- The hard inner skin of a robot's neck, turning with its spindle; it keeps fingers out of the head. 60 a year.
- Datum: spindle axis, top of its 70 x 6 mm flange; x rearward.
- Flange: M3 threads at (-25.5, 0) and (24, ±14).
- Yoke on the flange: foot 30 x 56 mm, 12 mm high, centred at x = -5; then 48 mm wide.
- Head: nods 15° each way about an axis at x = -5, 98 mm up. Inner skin radius 74.5; throat opening from 33.5 mm ahead of that axis to 42 behind, 57 mm wide.
- Rubber wiper: bears on an 82 mm cylinder, 5 to 13 mm below the datum.
- Rubber boot, 82 mm outside, 78 inside, bonded on from 4 mm below the datum upward. The chin nods to 1 mm from its front, which must stay soft.
- A 3 mm camera lead leaves forward on the middle line.

Three jobs meet here: a running surface for the wiper, a core for the boot, and a guard that follows a nodding head. No single draw direction frees all that, so I print it in PA12 powder and paint it.

The skirt is 82 mm outside, with a cone at its foot that enters the wiper. Above it the core steps in to 77.9 mm for the boot. A 4 mm web lies on the flange under three M3 screws, open round the yoke's foot.

The guard is an arc of 73.5 mm radius about the tilt axis, 1 mm inside the head's skin and 2.5 mm thick. It reaches 38° forward and 53° back. At full nod that leaves at most about 5 mm open, too little for a finger.

The core's front is cut away from 29 mm ahead of the spindle axis, so the boot can give. Holes of 6.5 mm let a key reach the screws, and a 5 mm slot frees the camera lead.

The part in build123d (millimetres):

```python
"""Neck sleeve. It turns with the spindle and carries the boot; its skirt runs in the wiper. z = 0 lies 55 mm below the top of the spindle's flange."""

import functools
import math
from build123d import *

def sin(degrees):
    return math.sin(math.radians(degrees))


def cos(degrees):
    return math.cos(math.radians(degrees))


CLEAR = {2.5: 2.9, 3: 3.4, 4: 4.5, 5: 5.5, 6: 6.6, 8: 9, 12: 13}
SKIN = 2.5
NECK_D = 82
NECK_GAP = 2.5
TILT_AHEAD = 5
HEAD_R = 77
THROAT_X, THROAT_W = (-33.5, 42), 57
SHROUD_R, SHROUD_W, SHROUD_ARCS, SHROUD_RAIL, SHROUD_SLOT = HEAD_R - SKIN - 1, THROAT_W - 1.4, (-38, 53), 8, 5  # degrees from straight down
YOKE_T = 30
YOKE_HALF = 24
YOKE_FOOT = (28, 12)
YOKE_H = 98
YOKE_PLAY = 0.75
SLEEVE_FOOT, SLEEVE_WEB, SLEEVE_SCREWS = 35, 4, [(-25.5, 0), (24, -14), (24, 14)]
SLEEVE_FRONT, SLEEVE_LEAD = (-29, 53), (1.5, 4)  # where the hard sleeve ends behind the chin; the cone that enters the wiper
BOOT_Z, BOOT_T, BOOT_GLUE = 51, 2, 0.05
SPINDLE_TOP = 55


def chord(r, width):
    """How far from the axis a flat of this width lies inside a round wall."""
    return math.sqrt(r ** 2 - (width / 2) ** 2)


FLIP = Rot(180, 0, 0)
UP, DOWN = (Align.CENTER, Align.CENTER, Align.MIN), (Align.CENTER, Align.CENTER, Align.MAX)


def holes(places, d, depth=None):
    """Holes from each place down its z axis; without a depth, through the piece."""
    with Locations(*places):
        if depth:
            Cylinder(d / 2, depth, align=DOWN, mode=Mode.SUBTRACT)
        else:
            Hole(d / 2)


def turned(*points):
    """Revolves an outline of (radius, z) about the z axis."""
    with BuildSketch(Plane.XZ) as outline:
        Polygon(*points, align=None)
    revolve(outline.sketch.moved(Location()), Axis.Z)


def neck_shroud():
    """An arc about the tilt axis, just inside the head's skin: it shuts the throat to fingers at every nod."""
    front, rear = SHROUD_ARCS
    yoke = (YOKE_T + 2 * YOKE_PLAY, 2 * (YOKE_HALF + YOKE_PLAY))
    rail = chord(SHROUD_R, yoke[0] + 2 * SKIN)
    with BuildPart() as shroud:
        with BuildSketch(Plane.XZ):
            Circle(SHROUD_R)
            Circle(SHROUD_R - SKIN, mode=Mode.SUBTRACT)
            Polygon((0, 0), *[(2 * HEAD_R * sin(a), -2 * HEAD_R * cos(a)) for a in (front, 0, rear)], align=None, mode=Mode.INTERSECT)
            with Locations((0, -rail)):
                Rectangle(yoke[0] + 2 * SKIN, SHROUD_RAIL, align=(Align.CENTER, Align.MIN))
            with Locations((yoke[0] / 2, -YOKE_H)):
                Rectangle(SKIN, YOKE_H - rail, align=Align.MIN)
        extrude(amount=SHROUD_W / 2, both=True)
        with Locations((0, 0, -YOKE_H)):
            Box(*yoke, YOKE_H, align=UP, mode=Mode.SUBTRACT)
        with Locations((THROAT_X[0] + 5, 0, -YOKE_H)):  # for the chin camera's lead
            Box(HEAD_R, SHROUD_SLOT, YOKE_H, align=(Align.MAX, Align.CENTER, Align.MIN), mode=Mode.SUBTRACT)
        holes([Pos(x + TILT_AHEAD, y) for x, y in SLEEVE_SCREWS], 6.5, SHROUD_R)
    return shroud.part


@functools.cache
def neck_form(d):
    """A column from the boot's foot up to the saddle, which follows the head as it nods."""
    with BuildPart() as form:
        with Locations((0, 0, BOOT_Z)):
            Cylinder(d / 2, 60, align=UP)
        with Locations(Pos(-TILT_AHEAD, 0, SPINDLE_TOP + YOKE_H) * Rot(90, 0, 0)):
            Cylinder(HEAD_R + NECK_GAP, NECK_D + 2, mode=Mode.SUBTRACT)
    return form.part


r, bore = NECK_D / 2, NECK_D - 2 * (BOOT_T + SKIN)
with BuildPart() as sleeve:
    turned((0, SLEEVE_FOOT), (r - SLEEVE_LEAD[0], SLEEVE_FOOT), (r, SLEEVE_FOOT + SLEEVE_LEAD[1]), (r, BOOT_Z), (0, BOOT_Z))
    add(neck_form(NECK_D - 2 * (BOOT_T + BOOT_GLUE)))
    holes([Pos(0, 0, SPINDLE_TOP), Pos(0, 0, SPINDLE_TOP + SLEEVE_WEB) * FLIP], bore, SPINDLE_TOP)
    with Locations((SLEEVE_FRONT[0], 0, SLEEVE_FRONT[1])):
        Box(NECK_D, NECK_D, YOKE_H, align=(Align.MAX, Align.CENTER, Align.MIN), mode=Mode.SUBTRACT)
    add(Pos(-TILT_AHEAD, 0, SPINDLE_TOP + YOKE_H) * neck_shroud())
    with BuildSketch(Plane.XY.offset(SPINDLE_TOP)):
        with Locations((-TILT_AHEAD, 0)):
            Rectangle(YOKE_T + 2 * YOKE_PLAY, 2 * (YOKE_FOOT[0] + YOKE_PLAY))
        with Locations(*SLEEVE_SCREWS):
            Circle(CLEAR[3] / 2)
    extrude(amount=SLEEVE_WEB, mode=Mode.SUBTRACT)

result = sleeve.part
```
